The ram of a 20 t jack is steadied at its lower end by a ring on the piston, below the seal. Design that ring. Depths are from the piston's shoulder, downward.

- Cylinder bore: 56 mm, honed steel.
- Piston foot: 34.96 mm across, below a shoulder of 40 mm.
- A circlip for a 35 mm shaft holds the ring up; its groove's upper edge is at 6.9 mm, and the clip reaches about 44 mm across.
- The cylinder's floor is at 11.5 mm when the ram is down.
- Oil at 80 MPa must reach the seal above without delay.
- Side force: up to 65 kN at slow speed, with the load 10 mm off centre.
- The ring should sit as low as it can, to lengthen the ram's guidance.
- 50,000 a year; mineral oil, −20 to 50 °C.

Slow sliding under a heavy side load suits porous steel soaked in oil, pressed and sintered, then ground inside and out.

To reach low, the ring hangs past its own circlip. It is 11 mm high and stops 0.5 mm above the floor, while a recess of 47.5 mm, 4.1 mm deep, swallows the clip. The 6.9 mm above the recess fits the piston's foot.

The outside is 55.94 mm, so it has 0.06 mm of play. Both ends taper by 0.3 mm over 1 mm to ride on an oil film and enter the bore easily. That leaves 9 mm of straight land, and 65 kN presses it with about 65,000 / (56 × 9) = 130 MPa, a peak for misplaced loads only.

Four flutes of 1.5 mm radius lead the oil up to the seal. Flutes and recess run along the pressing direction, so the tools form them.

CAD program (CadQuery, mm):

```python
"""Guide bush. Runs in the oil below the seal, as low as it can; the flutes let the oil through to the seal.
Built up from its lower end: z = 0 is 11 mm below the piston's shoulder, and z = 11 lies against it"""

import cadquery as cq

BUSH_PLAY = 0.06
BORE = 56
PISTON_FOOT = 35
PISTON_NOSE = 3
GUIDE_Z, GUIDE_H, GUIDE_RECESS, GUIDE_LEAD, FLUTE_R, FLUTES = 0.5, 11, 47.5, (0.3, 1), 1.5, 4
CLIP_SLOT = 1.6

CLIP_Z = PISTON_NOSE + CLIP_SLOT
GUIDE_D, RECESS_H = BORE - BUSH_PLAY, CLIP_Z - GUIDE_Z
GUIDE_FACE = [(GUIDE_D / 2 - GUIDE_LEAD[0], 0), (GUIDE_D / 2, GUIDE_LEAD[1]),
              (GUIDE_D / 2, GUIDE_H - GUIDE_LEAD[1]), (GUIDE_D / 2 - GUIDE_LEAD[0], GUIDE_H)]

flutes = (
    cq.Workplane("XY")
    .polarArray(BORE / 2, 180 / FLUTES, 360, FLUTES)
    .circle(FLUTE_R)
    .extrude(GUIDE_H)
)

bush = (
    cq.Workplane("XZ")
    .polyline([(PISTON_FOOT / 2, GUIDE_H), (PISTON_FOOT / 2, RECESS_H),
               (GUIDE_RECESS / 2, RECESS_H), (GUIDE_RECESS / 2, 0), *GUIDE_FACE])
    .close()
    .revolve(360, (0, 0, 0), (0, 1, 0))
    .cut(flutes)
)

result = bush
```
